Two hand slides place the torch of a pipe welding head, and both should use the same block round their rails: 120 a year.

Datum is the middle of the rail's foot. The rail is a 60° dovetail, 29 mm wide at its top and 8.5 mm high, with its top edges upright for 0.5 mm. A 3.6 mm gib fills one side. A rack 7 mm wide lies 5 mm off centre, away from the gib, and its top is 12.75 mm high. Its pinion, 11.7 mm across, has its axis 17.0 mm high, square to the travel, on a 6 mm shaft. The shaft's outer bush is 12 mm across and 16 mm long, and an M2.5 set screw holds it from above.

Behind the gib come three springs of 4.8 mm, two M3 screws and an M5 lock screw that presses with up to 1300 N, 4.5 mm above the foot. A 3 mm stop screw reaches the rail from above. M4 screws fix the block by its top or by its gib side. What is screwed to the gib side, an arm or a small plate, also backs the springs. Spatter and grit are usual.

The lock screw decides the wall behind the gib. Its 1300 N acts 4 mm below the slot's roof, where the wall is 6.2 mm thick. Spread over 20 mm of length, that bends it with 5250 / 128 = 41 MPa, which 6061 takes easily. The lock screw's hole has 8.5 mm of thread there.

The block is 50 × 50 × 25 mm, long enough for lock, springs and gib screws in one row. A channel 8.5 mm wide clears the rack. The knob's side has a 12 mm bore that takes first the pinion, then the bush, and a 6 mm bore beyond it for the shaft's inner end. Both are cut in line.

Threads in the top and in the gib side let the same block carry a plate or hang on an arm. It is milled from the solid, dovetail first, so that all else is measured from it.

CAD program (FreeCAD, mm):

```python
"""Slide block."""

import FreeCAD as App
import Part
from FreeCAD import Vector
from math import radians, tan

PITCH = {2: 0.4, 2.5: 0.45, 3: 0.5, 4: 0.7, 5: 0.8, 6: 1.0, 8: 1.25}
SINK = {2: 4.3, 2.5: 5.0, 3: 6.0, 4: 7.5, 5: 9.5, 6: 10.5}
LEAD_IN = 0.5
UP = (0, 0, 1)
SLIDE_L, SLIDE_W, SLIDE_GAP, SLIDE_TOP = 50, 50, 0.5, 25.5
RAIL_W, RAIL_H, RAIL_LAND, DOVETAIL, SLIDE_PLAY = 29, 8.5, 0.5, 60, 0.04
GIB_W = 3.6
GIB_GAP = 0.4
GIB_SCREW_X = 21
GIB_SCREW_Z = 4.5
GIB_SPRING_X, GIB_SPRING_Z = (-7.5, 0, 7.5), 5
SLIDE_GEAR = dict(module=0.8, teeth=12, shift=0.3, backlash=0.1)
RACK_Y = 5
RACK_W = 7
RACK_H = 6.25
RACK_SEAT = 6.5
RACK_LINE = RACK_H - SLIDE_GEAR["module"]
KNOB_AXIS_Z = RACK_SEAT + RACK_LINE + SLIDE_GEAR["module"] * (SLIDE_GEAR["teeth"] / 2 + SLIDE_GEAR["shift"])
CHANNEL_W, CHANNEL_TOP = 8.5, 14.5
KNOB_SHAFT_D, KNOB_SHAFT, BUSH_D, BUSH_START, BUSH_SCREW_Y = 6, (-8, 41), 12, 9, 21.5
STOP_AT = (7, -7)
STOP_SINK = 3.2
SCREW_LINE, PLATE_SCREW_X, SIDE_SCREW_X, SIDE_SCREW_Z = -1.5, 20, (5, -19), 12.3
LOCK_X = 15
LOCK_D = 5


def facing(point, way):
    return Vector(*point), Vector(*way)


def level(z, points, way=UP):
    return [facing((x, y, z), way) for x, y in points]


def drill(body, places, d, depth):
    return body.cut([Part.makeCylinder(d / 2, depth, point, -way) for point, way in places])


def tap(body, places, d, depth):
    body = drill(body, places, d, depth)
    return drill(body, places, d - PITCH[d], depth + 2 * PITCH[d])


def lead_in(body, places, d, size=LEAD_IN):
    return body.cut([Part.makeCone(d / 2 + size, d / 2 - 0.1, size + 0.1, point, -way) for point, way in places])


def block(x, y, z):
    """A box from x[0] to x[1], y[0] to y[1] and z[0] to z[1]."""
    return Part.makeBox(x[1] - x[0], y[1] - y[0], z[1] - z[0], Vector(x[0], y[0], z[0]))


def flank(z):
    """Half the rail's width at a height."""
    return RAIL_W / 2 - (RAIL_H - RAIL_LAND - z) / tan(radians(DOVETAIL))


def along_x(points, span):
    corners = [Vector(span[0], y, z) for y, z in points]
    profile = Part.Face(Part.makePolygon(corners + corners[:1]))
    return profile.extrude(Vector(span[1] - span[0], 0, 0))


SLIDE_SPAN = (-SLIDE_L / 2, SLIDE_L / 2)
SLOT_TOP = RAIL_H + SLIDE_PLAY
GIB_ROOM = GIB_W + GIB_GAP
GIB_SCREWS = [facing((k * GIB_SCREW_X, -SLIDE_W / 2, GIB_SCREW_Z), (0, -1, 0)) for k in (1, -1)]
GIB_SPRINGS = [facing((x, -SLIDE_W / 2, GIB_SPRING_Z), (0, -1, 0)) for x in GIB_SPRING_X]
SIDE_SCREWS = [facing((x, -SLIDE_W / 2, SIDE_SCREW_Z), (0, -1, 0)) for x in SIDE_SCREW_X]
LOCK_MOUTH = facing((LOCK_X, -SLIDE_W / 2, GIB_SCREW_Z), (0, -1, 0))
GIB_SPRING_SEAT_D = 5.2
KNOB_MOUTH = facing((0, SLIDE_W / 2, KNOB_AXIS_Z), (0, 1, 0))
SLIDE_TEETH_Y = (RACK_Y - RACK_W / 2 - 0.3, BUSH_START - 0.2)

p = block(SLIDE_SPAN, (-SLIDE_W / 2, SLIDE_W / 2), (SLIDE_GAP, SLIDE_TOP))
p = p.cut(along_x([(-flank(0) - GIB_ROOM, 0), (flank(0) + SLIDE_PLAY, 0), (flank(SLOT_TOP) + SLIDE_PLAY, SLOT_TOP), (-flank(SLOT_TOP) - GIB_ROOM, SLOT_TOP)], SLIDE_SPAN))
p = p.cut(block(SLIDE_SPAN, (RACK_Y - CHANNEL_W / 2, RACK_Y + CHANNEL_W / 2), (RAIL_H, CHANNEL_TOP)))
p = drill(p, [KNOB_MOUTH], BUSH_D, SLIDE_W / 2 - SLIDE_TEETH_Y[0] + 0.2)
p = drill(p, [KNOB_MOUTH], KNOB_SHAFT_D, SLIDE_W / 2 - KNOB_SHAFT[0] + 1)
p = lead_in(p, [KNOB_MOUTH], BUSH_D, 0.3)
p = drill(p, level(SLIDE_TOP, [(0, BUSH_SCREW_Y)]), 2.5, SLIDE_TOP - KNOB_AXIS_Z)
p = drill(p, level(SLIDE_TOP, [STOP_AT]), SINK[3], STOP_SINK)
p = drill(p, level(SLIDE_TOP, [STOP_AT]), 3, SLIDE_TOP - RAIL_H)
p = tap(p, level(SLIDE_TOP, [(k * PLATE_SCREW_X, SCREW_LINE) for k in (1, -1)]), 4, 7.2)
p = drill(p, GIB_SCREWS, 3, SLIDE_W / 2 - flank(0))
p = drill(p, GIB_SPRINGS, GIB_SPRING_SEAT_D, SLIDE_W / 2 - flank(0))
p = drill(p, [LOCK_MOUTH], LOCK_D, SLIDE_W / 2 - flank(0))
p = tap(p, SIDE_SCREWS, 4, 9)

result = p.removeSplitter()
Part.show(result)
```
